We need 10,000 bodies a year for a bench bag sealer used in a dry room. Millimetres; x from the jaw's middle, y across, z from the bench.

Top: level ridge under the heater, x ±260, z 142. Cloth clamps on 45° flanks, M5 at x −161/10/181, y ±27, z 125. Hinge bracket, M5 at (−303,±20.5,147). Terminal cover, M5 at (319,0,142). Openings: lever, x −283 to −260, y ±17; front heater end, x 260 to 279, y ±8.

From below, M4: heater terminals (±240,0,125); 3 kg transformer (−7/147,±27,81); switch (−311,32/44,96); earths (−250,30,101) and (−195,38,13); lead ties (−236/−60/200,38,34); feet (−278/292,±38,13), which also hold a 1 mm floor plate.

Front: control panel, M4 at y ±38, z 21 and y 0, z 109, over a 68 × 58 board centred at z 60. Rear: 12 mm cord grip at y 28, z 34.

Loads: hand 70 N, spring 82 N; arm's knock, 1.1 kN up on the bracket screws.

Every neighbour hangs on this piece, at many heights. One die-casting in aluminium A380 gives all the seats at once, and 10,000 a year pays for the tool. The loads are small, so casting sets the walls: 3.5 mm, and 5 mm at the front end. The underside is open and bosses taper, so the core draws downward. The openings for timer and cord lie in the end faces and need a slide each.

The ridge is cast 0.35 mm high and milled level at z 142, which leaves a flat about 13 mm wide. Its flanks fall away to the 45° faces for the clamps. Flat blocks under the ridge, 18 × 12 mm, carry the terminals.

Inside the skirt a 2 mm rebate, level with the foot bosses at z 13, bears the floor plate all round. The wall is thinned to 2.1 mm where the cord grip snaps in. Ribs tie the foot and lead bosses to the side walls. Threads are tapped; the outside is powder-coated, with machined faces masked.

CAD program (FreeCAD, mm):

```python
"""Body."""

import FreeCAD as App
import Part
from FreeCAD import Vector
from math import radians, tan

JAW = 520
WALL, FRONT_WALL = 3.5, 5
BASE_Z, SKIRT_Z, SKIRT_STEP = 8, 15, 1.5
REAR_X, FRONT_X, HALF, REAR_LEAN, FRONT_LEAN, CORNER = -331.5, 345.5, 58.5, 2, 4, 10
CREASE_Y, CREASE_Z, KNEE_Y, KNEE_Z, RIDGE_Y, RIDGE_Z = 56, 96, 20, 132, 6, 142
TOWER_FOOT_X, TOWER_X, TOWER_Y, TOWER_Z = -238, -272, 40, 139
SEAT_Y, SEAT_Z, PEDESTAL_Y = 28.5, 147, 16.5
LEVER_WINDOW_X, LEVER_WINDOW_Y, SLOT_X, SLOT_Y = -283, 17, 279, 8
BOSS, RIB, MOUTH_D = 10, 3, 6.5
FOOT_H, FEET = 12, [(x, y) for x in (-278, 292) for y in (-38, 38)]
PLATE_T = 1
REBATE = 2  # the step inside the skirt that bears the bottom plate's edge all round
CORD_Y = 28
CORD_Z = 34
CORD_HOLE = 12
CORD_FLATS = 10.8
EARTH, BOND = (-250, 30, 101), (-195, 38)  # the earth stud, and the screw that earths the bottom plate
TIES, TIE_Z = [(x, 38) for x in (-236, -60, 200)], 34  # bosses for the ties that hold the mains leads at the far wall
TAPE_T = 0.2
RIBBON_T = 0.15
CLOTH_Z = RIDGE_Z + TAPE_T + RIBBON_T
CLAMP_X = 10
CLAMP_PITCH = 171
CLAMP_Y = 27
TERMINAL_X, TERMINAL_Z, TERMINAL_L, TERMINAL_W = 240, 125, 18, 12  # the flat seats under the ridge
COVER_X = 319
PIN_X = -303
PIN_Z = 172
BRACKET_L = 35
BRACKET_SCREW_Y = 20.5
LEVER_Y = 15
KNOB_Z = 46.5
PANEL_SCREWS = [(-38, -25.5), (38, -25.5), (0, 63)]
BOARD_W = 68
BOARD_H = 58
BOARD_V = 14
CORE_X = 70
CORE_Z = 81
CORE_SCREWS = [(x, y) for x in (-77, 77) for y in (-27, 27)]
HANGER_X = -8
HANGER_Z = -76
HANGER_SCREWS = (32, 44)
PITCH = {3: 0.5, 4: 0.7, 5: 0.8}


def section(z, x0, x1, y, r0, r1):
    """A rectangle at height z, its rear corners rounded by r0 and its front corners by r1."""
    if not r0:
        return Part.makePolygon([Vector(x0, -y, z), Vector(x1, -y, z), Vector(x1, y, z), Vector(x0, y, z), Vector(x0, -y, z)])
    corners = [
        (x0 + r0, r0 - y, r0, 180),
        (x1 - r1, r1 - y, r1, 270),
        (x1 - r1, y - r1, r1, 0),
        (x0 + r0, y - r0, r0, 90),
    ]
    arcs = [Part.makeCircle(r, Vector(cx, cy, z), Vector(0, 0, 1), a, a + 90) for cx, cy, r, a in corners]
    edges = []
    for arc, following in zip(arcs, arcs[1:] + arcs[:1]):
        edges += [arc, Part.makeLine(arc.Vertexes[-1].Point, following.Vertexes[0].Point)]
    return Part.Wire(edges)


def tiers(*rows, edge=0):
    """A block through rows (z, rear x, front x, half width, rear radius, front radius), its top edge rounded."""
    block = Part.makeLoft([section(*row) for row in rows], True, True)
    if not edge:
        return block
    top = max(block.Faces, key=lambda face: face.CenterOfMass.z)
    return block.makeFillet(edge, top.Edges)


def flared(width, height, length, draft, radius=0):
    """A block that stands on the origin and widens upwards."""
    x, y, grow = width / 2, height / 2, length * tan(radians(draft))
    top_radius = radius + grow if radius else 0
    return tiers((0, -x, x, y, radius, radius), (length, -x - grow, x + grow, y + grow, top_radius, top_radius))


def boss(point, d, height, draft=2):
    return Part.makeCone(d / 2, d / 2 + height * tan(radians(draft)), height, Vector(*point))


def pilot_depth(d, depth):
    return depth + 3 * PITCH[d]


def tapped(d, depth, place):
    """A tapped hole along -z, with the tap drill's run-out and point."""
    r, deep = (d - PITCH[d]) / 2, pilot_depth(d, depth)
    thread = Part.makeCylinder(d / 2, depth + 0.5, Vector(0, 0, -depth))
    pilot = Part.makeCylinder(r, deep, Vector(0, 0, -deep))
    tip = Part.makeCone(0, r, 0.6 * r, Vector(0, 0, -deep - 0.6 * r))
    hole = thread.multiFuse([pilot, tip]).removeSplitter()
    hole.Placement = place
    return hole


def end_x(z, x):
    """Where the leaning end that starts at x lies at height z."""
    return x + (z - SKIRT_Z) * tan(radians(-FRONT_LEAN if x > 0 else REAR_LEAN))


def placed(x, y, z, axis=(0, 0, 1), angle=0):
    return App.Placement(Vector(x, y, z), App.Rotation(Vector(*axis), angle))


FACING_X = ((1, 1, 1), 120)  # turns x to y, y to z and z to x
PANEL = placed(end_x(KNOB_Z, FRONT_X), 0, KNOB_Z, (0, 1, 0), -FRONT_LEAN) * placed(0, 0, 0, *FACING_X)
CORD = placed(end_x(CORD_Z, REAR_X) + WALL - 2.1, CORD_Y, CORD_Z, (0, 1, 0), -90)
CLAMPS = [
    placed(CLAMP_X, 0, 0, (0, 0, 1), a) * placed(0, -CLAMP_Y, KNEE_Z + KNEE_Y - CLAMP_Y, (1, 0, 0), 45)
    for a in (0, 180)
]
TERMINALS = [(x, 0, TERMINAL_Z) for x in (TERMINAL_X, -TERMINAL_X)]
PLATE_HOLES = [(x, y, FOOT_H + PLATE_T) for x, y in FEET + [BOND]]
TIE_HOLES = [(x, y, TIE_Z) for x, y in TIES]
CORE_HOLES = [(CORE_X + x, y, CORE_Z) for x, y in CORE_SCREWS]
HANGER_HOLES = [(PIN_X + HANGER_X, y, PIN_Z + HANGER_Z) for y in HANGER_SCREWS]
COVER_HOLE = (COVER_X, 0, RIDGE_Z)
BRACKET_HOLES = [(PIN_X, y, SEAT_Z) for y in (-BRACKET_SCREW_Y, BRACKET_SCREW_Y)]
CLAMP_HOLES = [place * placed(k * CLAMP_PITCH, 0, 0) for place in CLAMPS for k in (-1, 0, 1)]
PANEL_HOLES = [PANEL * placed(u, v, 0) for u, v in PANEL_SCREWS]
HOLES_BELOW = PLATE_HOLES + TIE_HOLES + CORE_HOLES + HANGER_HOLES + TERMINALS + [EARTH]
HOLES_ABOVE = BRACKET_HOLES + [COVER_HOLE]


def body_form(w):
    """The body's outside (w = 0) or the room in it (w = WALL)."""
    r = CORNER - w
    rear, front = (lambda z: end_x(z, REAR_X) + w), (lambda z: end_x(z, FRONT_X) - w * FRONT_WALL / WALL)
    low, crease, knee, tower, seat, top = BASE_Z - w, CREASE_Z - 0.4 * w, KNEE_Z - 0.75 * w, TOWER_Z - w, SEAT_Z - w, RIDGE_Z - w
    knee_y, seat_x = KNEE_Y - 0.65 * w, BRACKET_L / 2
    ridge_y, ridge_z = RIDGE_Y - 0.3 * w, CLOTH_Z - w
    form = tiers(*[(z, rear(z), front(z), y, r, r) for z, y in ((low, HALF - w), (crease, CREASE_Y - w), (knee, knee_y))])
    form = form.fuse(tiers(
        (crease, rear(crease), TOWER_FOOT_X - w, CREASE_Y - w, r, r),
        (tower, rear(tower), TOWER_X - w / 2, TOWER_Y - 0.7 * w, r, r),
        edge=3 - w / 2,
    ))
    form = form.fuse(tiers(
        (tower - 3, PIN_X - seat_x - 1.5 + w, LEVER_WINDOW_X + 2.5 - 2 * w, SEAT_Y + 2.5 - w, 7 - w, 7 - w),
        (seat, PIN_X - seat_x + w, LEVER_WINDOW_X - 0.5 - 2 * w, SEAT_Y - w, 6 - w, 6 - w),
        edge=2 - w / 4,
    ))
    form = form.fuse(tiers(
        (knee, JAW / 2 + 1 + w, front(knee), knee_y, 1, r),
        (top, JAW / 2 + 2 + w, front(top), PEDESTAL_Y - 0.8 * w, 3, r),
        edge=2.5 - w / 3,
    ))
    outline = [(knee_y, knee), (ridge_y, ridge_z), (-ridge_y, ridge_z), (-knee_y, knee), (knee_y, knee)]
    profile = Part.makePolygon([Vector(LEVER_WINDOW_X + 3, y, z) for y, z in outline])
    ridge = Part.Face(profile).extrude(Vector(SLOT_X - LEVER_WINDOW_X - 9, 0, 0))
    return form.fuse(ridge)


def body_room():
    """The hollow under the body, with its rebate, bosses and ribs."""
    room = body_form(WALL).fuse(tiers(
        *[(z, REAR_X + WALL - s, FRONT_X - FRONT_WALL + s, HALF - WALL + s, CORNER - WALL + s, CORNER - WALL + s)
          for z, s in ((BASE_Z - WALL, REBATE + 0.4), (FOOT_H + PLATE_T, REBATE))],
        edge=0.5,
    ))
    for point in HOLES_BELOW:
        room = room.cut(boss(point, 8, SEAT_Z - point[2], 0.55 if point in PLATE_HOLES + TIE_HOLES else 1))
    for point in TERMINALS:
        room = room.cut(flared(TERMINAL_L, TERMINAL_W, RIDGE_Z - TERMINAL_Z, 2, 1).translated(Vector(*point)))
    for x, y in FEET + [BOND] + TIES:
        z = TIE_Z if y > 0 and x <= TIES[-1][0] else FOOT_H + PLATE_T  # the mains leads pass under these ribs, behind the bosses
        room = room.cut(flared(RIB - 1, 22, TOWER_Z, 0.6).translated(Vector(x, y * 1.3, z)))
    for x, y, z in HOLES_ABOVE:
        room = room.cut(boss((x, y, z - 12), BOSS, 12))
    for place in CLAMP_HOLES:
        x, y, z = place.multVec(Vector(0, 0, -4.5))
        room = room.cut(boss((x, y, z - 6), BOSS + 2, 16))
    return room


def top_windows():
    """The openings for the switch lever and both terminals, and two notches under the cloth that let the lever in."""
    sink, notch = KNEE_Z - 8, (-JAW / 2 - 5, -JAW / 2 + 11, LEVER_WINDOW_Y - LEVER_Y + 1.4)
    windows = [(0, LEVER_WINDOW_X, -JAW / 2, LEVER_WINDOW_Y), (0, JAW / 2, SLOT_X, SLOT_Y), (1.5 - LEVER_Y, *notch), (LEVER_Y - 1.5, *notch)]
    return [
        tiers((sink, x0 + 0.5, x1 - 0.5, y - 0.5, 2, 2), (SEAT_Z + 1, x0 - 0.5, x1 + 0.5, y + 0.5, 2, 2)).translated(Vector(0, at, 0))
        for at, x0, x1, y in windows
    ]


def end_windows():
    """The openings for the timer and the cord."""
    timer = flared(BOARD_W + 3, BOARD_H + 3, 50, 3, 4)
    timer.Placement = placed(FRONT_X - 14, 0, KNOB_Z + BOARD_V - 0.5, *FACING_X)
    flats = Part.makeBox(2 * CORD_HOLE, CORD_FLATS, 10, Vector(-CORD_HOLE, -CORD_FLATS / 2, -5))
    cord = Part.makeCylinder(CORD_HOLE / 2, 3, Vector(0, 0, -3)).common(flats).fuse(Part.makeCone(8.5, 11, 40))
    cord.Placement = CORD
    return timer, cord


def body_outside():
    outside = body_form(0).fuse(tiers(
        *[(z, REAR_X - s, FRONT_X + s, HALF + s, CORNER + s, CORNER + s) for z, s in ((BASE_Z, SKIRT_STEP), (SKIRT_Z, SKIRT_STEP - 0.3))],
        edge=1,
    ))
    for window in top_windows():
        outside = outside.cut(window)
    return outside


body = body_outside().cut(body_room())
for window in end_windows():
    body = body.cut(window)

# the ridge is milled level
body = body.cut(Part.makeBox(2 * SLOT_X, 2 * KNEE_Y, 2, Vector(-SLOT_X, -KNEE_Y, RIDGE_Z)))

holes = [tapped(4, 10, placed(*point, (1, 0, 0), 180)) for point in HOLES_BELOW]
holes += [tapped(5, 14, placed(*point)) for point in HOLES_ABOVE]
holes += [tapped(5, 14, place) for place in CLAMP_HOLES]
holes += [tapped(4, 7, place) for place in PANEL_HOLES]
body = body.cut(holes)

for x, y, z in HOLES_ABOVE:
    # a countersunk mouth, so that no burr holds the bracket or the cover off its seat
    body = body.cut(Part.makeCone(0, MOUTH_D / 2, MOUTH_D / 2, Vector(x, y, z - MOUTH_D / 2)))

result = body.removeSplitter()
Part.show(result)
```
